This lid closes a robotic mower's electronics tub against water jets and carries the controls above it. Measure x rearward from the drive axle, y from the middle and z from the ground. The tub's rim, with a squeezed 3.5 mm cord, ends at z 142.7; it has 16 screw bosses outside the cord and 5 mm dowels at (92, 114) and (242, -107). On top, a stop button turns on 5 mm journals at x 96, z 226, and a cover on 6 mm journals at x 219, z 248. The button can be slapped with 150 N. A height screw at (206, 0) pushes up with about 300 N, between two 8 mm guide rods at y ±32 that end at z 207. Four keys, a display, two magnet switches, an antenna and six M12 fittings must find a place. A clear film, glued on from x 90 to 164 and to y ±36, keeps the water out of the openings for the keys and the display. A 12 mm sight glass for the cutting height is glued in at (183.5, -31). The lid's edge must clear the tub's front towers, 16 mm thick at (-84, ±133), and leave a radius of 12 mm free for the casters' clips at (311, ±116). The outer shell slopes down toward the nose. We build 30,000 a year.

The lid has to be tight, stiff and full of exact seats, so it is one PC-ABS injection moulding with 3 mm walls.

It has two levels. The console at z 212 brings the controls up to the hand; the deck round it, at z 162, stays under the falling shell and takes the six M12 fittings, three ahead of the console and three behind. A flat flange reaches 18.2 mm past the tub's inner wall, over the cord and the screws. One dowel hole is round and the other a slot, so shrinkage can't bind them.

The journals drop into slots that open upward, which need no slides. Four ribs catch the stop button when it is slapped. Two ribs under the console, 13 mm deep and reaching from wall to wall, run beside the height screw and spread its push; sockets next to them hold the rods' upper ends. The troughs for the button's magnets have closed 2.4 mm floors, so the switches read through the wall.

The part in build123d (millimetres):

```python
"""Chassis lid."""

import math
from functools import cache
from build123d import *

WALL = 3.0
THIN = 2.4  # floors and walls of the troughs
DRAFT = 1.0
FINE_DRAFT = 0.6  # ribs, bosses and cores
CORNER_R = 1.5
ROOT_R = 0.8
BIG = dict(d=4.2, boss=8.6, pilot=3.3, clear=4.6)  # thread-forming screws for housings
HEAVY = dict(d=4.8, boss=9.6, pilot=3.9, clear=5.2)  # thread-forming screws for the stop button's keepers
SMALL = dict(d=2.9, boss=6.2, pilot=2.3, clear=3.2)  # thread-forming screws for boards
LID = [(57, 62, 2), (150, 64, 900), (230, 60, 4), (232, 0, 400)]  # half the outline of the hinged cover
HINGE_X, HINGE_Z, HINGE_D = 219, 248, 6
SADDLE_Y = 63.8
LID_TAIL = (18, 31)  # how far its cheeks reach under the hinge and behind it
LID_REST = (72, 54, 232)  # magnet catch
CATCH_GAP = 1  # between its magnets, so that the cover lifts with about 8 N
LID_OPEN = 105  # past centre, so that it stays open
STOP_X, STOP_PIVOT_X, STOP_TAIL_X = 44, 96, 146  # its springs, its pivot, its magnets
STOP_ARM_Y, STOP_ARM = 46, (2.4, 7, 6)  # thickness, depth under the pivot and over it
STOP_FOOT_Z, STOP_TURN = 226, 4.5  # height of its lower edge and of the pivot; degrees, which are 4 mm at the springs
STOP_STUB = (5, 60)  # diameter, y of its end
STOP_KEEPER = (STOP_PIVOT_X + 6.4, 57, STOP_FOOT_Z + STOP_STUB[0] / 2 + 0.15)  # a screwed washer over each stub
STOP_RESTS = [(25.2, 30), (53.5, 56)]  # ribs under its front wall and under each wing's back take a slap off the arms
RIM_Z = 140  # top of the tub's flange
TUB = [(-132, 112, 32), (322, 90, 24)]  # inside, at the rim
TUB_CORNER_R = 3
TOWERS = [(-84, 133, 175), (175, 145, 195), (275, 136, 205)]  # where the shell is screwed down
TOWER_D = 15
SEAL_D = 3.5
SEAL_SQUEEZE = 0.8
LID_Z = RIM_Z + SEAL_D - SEAL_SQUEEZE  # underside of the chassis lid
LID_FLANGE, LID_SCREW_OFFSET = 18.2, 12.8
TUB_TAPER = (TUB[0][1] - TUB[1][1]) / (TUB[1][0] - TUB[0][0])
LID_SCREWS = [
    (TUB[0][0] - LID_SCREW_OFFSET, 26),
    *((x, TUB[0][1] - (x - TUB[0][0]) * TUB_TAPER + LID_SCREW_OFFSET) for x in (-100, -56, 56, 130, 205, 278)),
    (TUB[1][0] + LID_SCREW_OFFSET, 60),
]
LID_DOWELS = [(x, side * (TUB[0][1] - (x - TUB[0][0]) * TUB_TAPER + LID_SCREW_OFFSET)) for x, side in ((92, 1), (242, -1))]
DOWEL = (5, 9)  # diameter, height
DECK_Z, CONSOLE_Z = 162, 212  # the two levels of the chassis lid
CONSOLE = [(8, 76, 14), (286, 72, 20)]
TROUGH = (8.5, 39, 206.8)  # lets a stop magnet down to its switch, and drains sideways: half width, from y, floor
PORTS = {
    "camera": ((-14, -40), (0, -1, 0)), "charge": ((-14, 40), (-1, 0, 0)), "rain": ((304, 0), (1, 0, 0)),
    "left lift": ((302, -48), (0, -1, 0)), "right lift": ((302, 48), (0, 1, 0)),
}
VENT_AT = (-30, 80)
PORT_PLACES = [*(at for at, _ in PORTS.values()), VENT_AT]
PORT = dict(d=12, tail=8, flange=17, seat=3, barrel=10, top=9, turn=15, arm=20)  # M12 x 1.5
PANEL_BOARD = (114, 202.3, 92, 104)  # x of its middle, top face, length, width
PANEL_SCREWS = [(88, 32), (154, 30)]
KEYS_X, KEYS_Y, KEY_D = 104, (-24, -8, 8, 24), 13
DISPLAY = (134, 30, 38, 6)  # x of its middle, length, width, height
ANTENNA = (254, 196, 54, 44)  # x of its middle, top of the ground plane, side, screws apart
CUTTER_X = 152
CUT_TRAVEL = 20
LEAD_X = 54
LEAD_PITCH = 4
ROD_AT = (LEAD_X, 32)
ROD = (8, 80)
LEAD_Z = (127, 136, 198, 203, 206, 217, 226)  # foot, thread from, to, collar from, to, flats from, top
LEAD_PLAY = 0.6  # end play over the collar, and under the knob
KNOB_SEAL = dict(cord=2, bore=13.2, floor=212.4, cone=215, angle=15, gland=12.8)  # heights of its recess's floor and of the cones' start; the knob's gland keeps it down
CUP_Z = (72, 159, 183)
KNOB = (36, 217, 231)
GAUGE_AT = (31.5, -31)
GLASS = dict(d=12, spigot=10.8, bore=7.6, z=(206.5, 210.4, 251.4, 252.6), tick=5)  # z: foot, shoulder, roof, top
CASTER_X = 311
CASTER_Y = 116
STEM_MAGNET = (6, 3)
CLIP_ROOM = 12  # radius that the chassis lid leaves free for the clip to fall
UP = (0, 0, 1)
DOWN = (0, 0, -1)
SIDES = (-1, 1)


def tan(degrees):
    return math.tan(math.radians(degrees))


def both(points):
    """Each point on the left side and on the right."""
    return [(p[0], side * p[1], *p[2:]) for p in points for side in SIDES]


def mirrored(half):
    """A whole outline from its half at +y."""
    return [*half, *((p[0], -p[1], *p[2:]) for p in reversed(half) if p[1])]


def outline(corners, inset=0.0, plane=Plane.XY):
    """A closed wire through corners (x, y, radius), drawn in by inset."""
    points = [Vector(c[0], c[1]) for c in corners]
    turn = math.copysign(1, sum(a.cross(b).Z for a, b in zip(points, points[1:] + points[:1])))
    bends = []
    for k, p in enumerate(points):
        a, b = (p - points[k - 1]).normalized(), (points[(k + 1) % len(points)] - p).normalized()
        inward = Vector(-a.Y - b.Y, a.X + b.X) * turn
        p = p + inward * (inset / (1 + a.dot(b)))
        radius = corners[k][2] if len(corners[k]) > 2 else 0
        if radius:
            radius = max(radius - inset * turn * math.copysign(1, a.cross(b).Z), 0.4)
            half = math.acos(a.dot(b)) / 2
            reach = radius * math.tan(half)
            bends.append([p - a * reach, p + (b - a).normalized() * (radius / math.cos(half) - radius), p + b * reach])
        else:
            bends.append([p])
    edges = []
    for bend, following in zip(bends, bends[1:] + bends[:1]):
        if len(bend) == 3:
            edges.append(Edge.make_three_point_arc(*map(plane.from_local_coords, bend)))
        edges.append(Edge.make_line(plane.from_local_coords(bend[-1]), plane.from_local_coords(following[0])))
    return Wire(edges)


def stack(corners, *levels, plane=Plane.XY):
    """A solid ruled through levels (height, inset) of one outline."""
    return Solid.make_loft([outline(corners, inset, plane.offset(z)) for z, inset in levels], ruled=True)


def slab(corners, root, tip, inset=0.0, draft=DRAFT, plane=Plane.XY):
    """An outline raised from the height root to the height tip, narrowing by its draft."""
    if not draft:
        return Solid.extrude(Face(outline(corners, inset, plane.offset(root))), plane.z_dir * (tip - root))
    return stack(corners, (root, inset), (tip, inset + abs(tip - root) * tan(draft)), plane=plane)


def oblong(x0, x1, y0, y1, radius=0.0):
    return [(x0, y0, radius), (x1, y0, radius), (x1, y1, radius), (x0, y1, radius)]


def rod(at, way, d, length):
    return Solid.make_cylinder(d / 2, length, Plane(at, z_dir=way))


def cone(at, way, d0, d1, length):
    return Solid.make_cone(d0 / 2, d1 / 2, length, Plane(at, z_dir=way))


def boss(tip, way, d, length, draft=FINE_DRAFT):
    """A drafted boss, d across at its tip, whose root lies along way."""
    return cone(tip, way, d, d + 2 * length * tan(draft), length)


def turned(profile, at=(0, 0, 0), way=UP):
    """A profile of (radius, height) revolved about an axis."""
    ring = Solid.revolve(Face(Wire.make_polygon([(r, 0, z) for r, z in profile])), 360, Axis.Z)
    return ring.moved(Plane(at, z_dir=way).location)


def bore(mouth, way, d, depth, lead=0.5, draft=0.0):
    """A hole with a lead-in chamfer at its mouth."""
    return turned([(0, 0), (d / 2 + lead, 0), (d / 2, lead), (d / 2 - depth * tan(draft), depth), (0, depth)], mouth, way)


def pilot(mouth, way, screw, depth):
    """The cored hole for a thread-forming screw."""
    return bore(mouth, way, screw["pilot"] + 0.1, depth, 0.5, 0.55)


def rib(a, b, root, tip, thick=1.6):
    """A drafted rib from the point a to the point b, thick at its tip."""
    run = Vector(*b) - Vector(*a)
    plane = Plane((*a, 0), x_dir=run, z_dir=UP)
    return slab(oblong(0, run.length, -thick / 2, thick / 2), tip, root, draft=-FINE_DRAFT, plane=plane)


def around(shape, count, first=0.0):
    return [shape.rotate(Axis.Z, first + 360 * k / count) for k in range(count)]


def roots(shape, *heights):
    """The inside corners in which walls, ribs and bosses stand on the level faces at these heights."""
    faces, found = [(face, face.center().Z) for face in shape.faces()], []
    for level, z in faces:
        if level.is_planar and abs(out := level.normal_at().Z) > 0.9999 and any(abs(z - height) < 0.01 for height in heights):
            standing = {edge for face, middle in faces if (middle - z) * out > 0.1 for edge in face.edges()}
            found += [edge for edge in level.edges() if edge in standing]
    return ShapeList(found)


def rooted(builder, features, radius=ROOT_R):
    """Adds ribs or bosses to the piece in hand, and rounds their roots."""
    add(features)
    fillet(builder.edges(Select.NEW), radius)


def rim_of(shape, way):
    """The edges round the largest face that looks along way."""
    return max((face for face in shape.faces() if face.normal_at().dot(Vector(way)) > 0.8), key=lambda face: face.area).outer_wire().edges()


def coved(room, radius, way=UP):
    """A room whose ceiling, or floor, runs into its walls with a radius."""
    return room.solid().fillet(radius, rim_of(room, way))


def cheek_y(x):
    """The middle of the hinged cover's cheek, which follows its side."""
    (x0, y0, _), (x1, y1, _) = LID[1:3]
    return y0 + (y1 - y0) * (x - x0) / (x1 - x0) - 1.7


@cache
def chassis_lid_room(grow):
    deck = DECK_Z - WALL + grow
    low = stack(mirrored(TUB), (LID_Z - 1 + grow * 0.5, -grow), (deck, 1 - grow))
    high = stack(mirrored(CONSOLE), (DECK_Z - 5, WALL - grow), (CONSOLE_Z - WALL + grow, WALL + 2.4 - grow))
    room = (coved(low, TUB_CORNER_R + grow) + coved(high, CORNER_R + grow)).solid()
    return room.fillet(CORNER_R + WALL - grow, roots(room, deck))


def troughs(grow):
    half, start, floor = TROUGH
    return [slab(oblong(STOP_TAIL_X - half, STOP_TAIL_X + half, side * start, side * 90, 3), CONSOLE_Z + 1, floor - grow, -grow) for side in SIDES]


def gauge_place():
    return CUTTER_X + GAUGE_AT[0], GAUGE_AT[1]


def rod_places():
    return [(CUTTER_X + ROD_AT[0], side * ROD_AT[1]) for side in SIDES]


def antenna_screws():
    return [(ANTENNA[0] + i * ANTENNA[3] / 2, k * ANTENNA[3] / 2) for i in SIDES for k in SIDES]


def stop_rest(x, y):
    """A rib on which the stop button's lower edge lands at x."""
    return rib((x - 1.5, y), (x + 9, y), CONSOLE_Z - 1, STOP_FOOT_Z - (STOP_PIVOT_X - x) * math.sin(math.radians(STOP_TURN)), 2.6)


def saddle_slot(x, z, d, top):
    """The slot, open upward, in which a stub of the diameter d turns."""
    r = d / 2 + 0.15
    return slab([(x - r, z - r, r - 0.1), (x + r, z - r, r - 0.1), (x + r + 0.1, top), (x - r - 0.1, top)], -72, 72, draft=0, plane=Plane.XZ)


@cache
def make_chassis_lid():
    ceiling, lead = CONSOLE_Z - WALL, (CUTTER_X + LEAD_X, 0)
    top_stop = CUP_Z[2] + CUT_TRAVEL
    with BuildPart() as lid:
        add(slab(mirrored(TUB), LID_Z, LID_Z + WALL, -LID_FLANGE, draft=0))
        add(chassis_lid_room(WALL))
        fillet(roots(lid.part, LID_Z + WALL), CORNER_R)
        add(chassis_lid_room(0), mode=Mode.SUBTRACT)
        add([trough & chassis_lid_room(WALL / 2) for trough in troughs(THIN)])
        add(troughs(0), mode=Mode.SUBTRACT)
        # on top: spring pins, rests, saddles and keepers' bosses for the stop button; rests, saddles and stops for the hinged cover; a neck for the height screw
        stop = HINGE_X - LID_TAIL[0] * math.sin(math.radians(LID_OPEN)) - 0.08
        add([boss((STOP_X, side * STOP_ARM_Y, CONSOLE_Z + 12), DOWN, 5.7, 13, 0.5) for side in SIDES])
        rooted(lid, [stop_rest(*at) for at in both(STOP_RESTS)])
        for side in SIDES:
            x, y, z = STOP_KEEPER
            saddle_y = side * (STOP_ARM_Y + STOP_ARM[0] / 2 + 2.1)
            add(rib((STOP_PIVOT_X - 7, saddle_y), (STOP_PIVOT_X + 7, saddle_y), CONSOLE_Z - 1, z, 3))
            add([boss((x, side * y, z), DOWN, HEAVY["boss"], z - CONSOLE_Z + 1), rib((x, saddle_y), (x, side * y), CONSOLE_Z - 1, z - 1, 2)])
        rooted(lid, [boss((LID_REST[0], side * LID_REST[1], LID_REST[2]), DOWN, 9.6, LID_REST[2] - CONSOLE_Z + 1) for side in SIDES])
        for side in SIDES:
            saddle_y, stop_y = side * SADDLE_Y, side * cheek_y(HINGE_X + LID_TAIL[1] - 3)
            add(rib((HINGE_X - 9, saddle_y), (HINGE_X + 9, saddle_y), CONSOLE_Z - 1, HINGE_Z + 2, 3.4))
            add(rib((HINGE_X - 18, saddle_y), (HINGE_X + 22, saddle_y), CONSOLE_Z - 1, HINGE_Z - 20, 2.6))
            rooted(lid, rib((stop - 16, stop_y), (stop, stop_y), CONSOLE_Z - 1, HINGE_Z - 23, 3.4))
        thrust, neck = LEAD_Z[4] + LEAD_PLAY, KNOB[1] - LEAD_PLAY
        rooted(lid, turned([(0, thrust), (7.9, thrust), (8, ceiling + 1), (9, ceiling + 1), (8.9, neck), (0, neck)], (*lead, 0)))
        # below: ribs that take the height screw's thrust, sockets for the guide rods and the sight glass, bosses for the boards and the antenna
        for step in (-15.5, 15.5):
            rooted(lid, rib((lead[0] + step, -69.5), (lead[0] + step, 69.5), ceiling + 1, ceiling - 13, 2.2))
        rooted(lid, [boss((x, y, top_stop), UP, 13, ceiling - top_stop + 1) for x, y in rod_places()])
        add(boss((*gauge_place(), GLASS["z"][0]), UP, GLASS["spigot"] + 6, ceiling - GLASS["z"][0] + 1))
        rooted(lid, [boss((x, y, PANEL_BOARD[1]), UP, SMALL["boss"], ceiling - PANEL_BOARD[1] + 1) for x, y in both(PANEL_SCREWS)])
        rooted(lid, [boss((x, y, ANTENNA[1]), UP, SMALL["boss"], ceiling - ANTENNA[1] + 1) for x, y in antenna_screws()])
        holes = [rod((x, y, LID_Z - 1), UP, BIG["clear"], 5) for x, y in both(LID_SCREWS)]
        # a round hole and a slot for the tub's dowels; notches round its front towers and the casters' clips
        play = DOWEL[0] / 2 + 0.1
        holes += [slab(oblong(x - play - slot, x + play + slot, y - play - 0.01, y + play + 0.01, play - 0.01), LID_Z - 1, LID_Z + WALL + 1, draft=0) for (x, y), slot in zip(LID_DOWELS, (0, 0.6))]
        holes += [rod((x, y, LID_Z - 1), UP, d, 5) for at, d in ((TOWERS[0][:2], TOWER_D + 4), ((CASTER_X, CASTER_Y), 2 * CLIP_ROOM)) for x, y in both([at])]
        holes += [bore((STOP_X, side * STOP_ARM_Y, ceiling), UP, 2.8, WALL + 10, 0.3, 0.5) for side in SIDES]
        holes += [pilot(at, DOWN, HEAVY, at[2] - CONSOLE_Z) for at in both([STOP_KEEPER])]
        floor = STEM_MAGNET[1] + CATCH_GAP
        holes += [turned([(0, 0), (3.35, 0), (3.1, 0.3), (3.05, floor), (2.5, floor), (2.3, 20), (0, 20)], at, DOWN) for at in both([LID_REST])]
        foot, shoulder = GLASS["z"][:2]
        r = GLASS["spigot"] / 2 + 0.05
        holes += [turned([(0, foot), (r, foot), (r + 0.04, shoulder), (GLASS["d"] / 2 + 0.5, shoulder), (GLASS["d"] / 2 + 2.5, CONSOLE_Z), (0, CONSOLE_Z)], (*gauge_place(), 0))]
        holes += [saddle_slot(HINGE_X, HINGE_Z, HINGE_D, HINGE_Z + 3), saddle_slot(STOP_PIVOT_X, STOP_FOOT_Z, STOP_STUB[0], STOP_KEEPER[2] + 1)]
        r, floor, start = KNOB_SEAL["bore"] / 2, KNOB_SEAL["floor"], KNOB_SEAL["cone"]
        recess = [(r, floor), (r, start), (r + (neck - start) * tan(KNOB_SEAL["angle"] + 5), neck)]
        holes += [turned([(0, thrust), (5.5, thrust), (5.1, thrust + 0.4), (5.1, floor), *recess, (0, neck)], (*lead, 0))]
        holes += [bore((x, y, top_stop), UP, ROD[0] + 0.25, ceiling - top_stop, 0.8) for x, y in rod_places()]
        holes += [pilot((x, y, PANEL_BOARD[1]), UP, SMALL, 8.5) for x, y in both(PANEL_SCREWS)]
        holes += [pilot((x, y, ANTENNA[1]), UP, SMALL, ceiling - ANTENNA[1]) for x, y in antenna_screws()]
        holes += [rod((*at, DECK_Z + 1), DOWN, PORT["d"] + 0.2, 5) for at in PORT_PLACES]
        holes += [rod((KEYS_X, y, CONSOLE_Z + 1), DOWN, KEY_D, 5) for y in KEYS_Y]
        # a tick round the knob for each millimetre of cutting height
        holes += [tick.moved(Location(lead)) for tick in around(slab(oblong(KNOB[0] / 2 + 2, KNOB[0] / 2 + 8, -0.6, 0.6), CONSOLE_Z, CONSOLE_Z - 0.5, draft=20), LEAD_PITCH)]
        holes += [slab(oblong(DISPLAY[0] - 10, DISPLAY[0] + 10, -17, 17, 2), ceiling - 1, CONSOLE_Z + 1, draft=0)]
        add(holes, mode=Mode.SUBTRACT)
    return lid.part


result = make_chassis_lid()
```
